- Closes the open side of a two-blade folding propeller hub, so that the blades stay on their posts.
- Datum: the rotor's axis, on the hub's outer face.
- The hub is 20 mm wide and 60 mm long with round ends. Its centre boss, 20 mm across, and two posts at (0, ±20) end level.
- M3 threads in the posts, 7.5 mm deep, take screws 8 mm long.
- M3 × 16 screws at (0, 0) and (±6.5, 0) pass through 9.5 mm of hub into the motor; the centre one needs at least 6 mm of thread in a shaft that ends 3 mm inside the hub.
- A spring washer, 12 mm across, presses on it with 20 N round each post.
- Up to 4,600 rpm, in spray.
- 400 a year.

A flat plate does this, so it is cut by laser from 7075-T6 sheet and needs no machining. The outline repeats the hub's, 60 × 20 mm with round ends, which covers the spring washers and leaves no corner to catch a blade.

I choose 2 mm. Between boss and post, 20 N at 10 mm bends it to only 200 / 13.3 = 15 MPa, even without the post's screw. The thickness also suits the screws: 6 mm stays in each post, and the centre screw has 7.5 mm in the shaft.

All five holes are 3.4 mm, plain clearance, because the hub does the centring. Tumbling takes off the burr, and anodising all over protects the plate, which has no fits to mask.

The model, in CadQuery:

```python
"""Hub plate."""

import cadquery as cq

M3_CLEAR = 3.4
PIVOT_R = 20
HUB_SCREW_R = 6.5
HUB_W = 20
PLATE_T = 2

HUB_SCREWS, PIVOTS = [(HUB_SCREW_R, 0), (-HUB_SCREW_R, 0)], [(0, PIVOT_R), (0, -PIVOT_R)]
PLATE_SCREWS = [*HUB_SCREWS, (0, 0)]  # the middle one goes into the shaft and keeps the bell on it

plate = (
    cq.Workplane("XY")
    .slot2D(2 * PIVOT_R + HUB_W, HUB_W, 90)
    .extrude(PLATE_T)
    .faces(">Z")
    .workplane(origin=(0, 0, 0))
    .pushPoints([*PLATE_SCREWS, *PIVOTS])
    .hole(M3_CLEAR)
)

result = plate
```
